Twelve magnets turn round the stator of a palm-sized drone's motor. This part holds them against centrifugal force and closes their magnetic circuit.

Heights in mm from the motor's mounting face:

- Magnets: outer radius 6.93, arc 24°, from 3.1 to 7.6, bonded in. About 0.9 T leaves each one.
- Cap above: spigot 14.46 across from 7.0 to 9.3, bonded; its rim, 16 across, sits on top at 9.3. Teeth between the magnet tops reach out to the spigot's diameter.
- The fixed base, 14.6 across, ends at 2.0.
- Speed up to 76,000 rpm, where each magnet presses outward with 29 N.
- Damp air and grass; 20,000 a year.

The ring has to carry flux, so it is mild steel, nickel plated against rust. I turn it inside and out in one chucking from drawn tube, which wastes little and keeps both diameters true to each other.

Half of each magnet's flux runs sideways through the wall. With 0.9 T over 1.4 mm, a 0.8 mm wall sees 1.6 T. At 0.5 mm it would see 2.5 T, more than mild steel carries. So the bore is 13.9 mm behind the magnets and the outside 15.5 mm. Round the cap's spigot, where only the magnets' tips stand, the bore opens to 14.5 mm, leaving 0.5 mm. A short cone joins the two.

The magnets' hoop pull is 12 x 29 N / 2π = 55 N. On 2.9 mm² of the thick part that is 19 MPa. The ring's own mass, at 58.5 m/s, adds 7,850 x 58.5² = 27 MPa. Flux sets the wall, then, and strength doesn't.

The part in CadQuery (millimetres):

```python
"""Rotor ring."""

import cadquery as cq

MAGNET_H = 4.5
COMB_H = 0.6
RING_D, RING_BORE, RING_Z0, RING_Z1 = 15.5, 14.5, 3.1, 9.3
MAGNET_TOP = RING_Z0 + MAGNET_H
COMB_Z = MAGNET_TOP - COMB_H
MAGNET_SEAT_D = 13.9  # below the cap's spigot the ring is thicker, to carry the magnets' flux
MAGNET_SEAT_TOP = COMB_Z - (RING_BORE - MAGNET_SEAT_D) / 2
EDGE_BREAK = 0.1


def turned(points):
    """A solid of revolution about z from (radius, z) corners."""
    return cq.Workplane("XZ").polyline(points).close().revolve(360, (0, 0, 0), (0, 1, 0))


ring = turned([(MAGNET_SEAT_D / 2, RING_Z0), (RING_D / 2, RING_Z0), (RING_D / 2, RING_Z1), (RING_BORE / 2, RING_Z1),
               (RING_BORE / 2, COMB_Z), (MAGNET_SEAT_D / 2, MAGNET_SEAT_TOP)])

result = ring.faces(">Z").edges(cq.selectors.RadiusNthSelector(0)).chamfer(EDGE_BREAK)
```
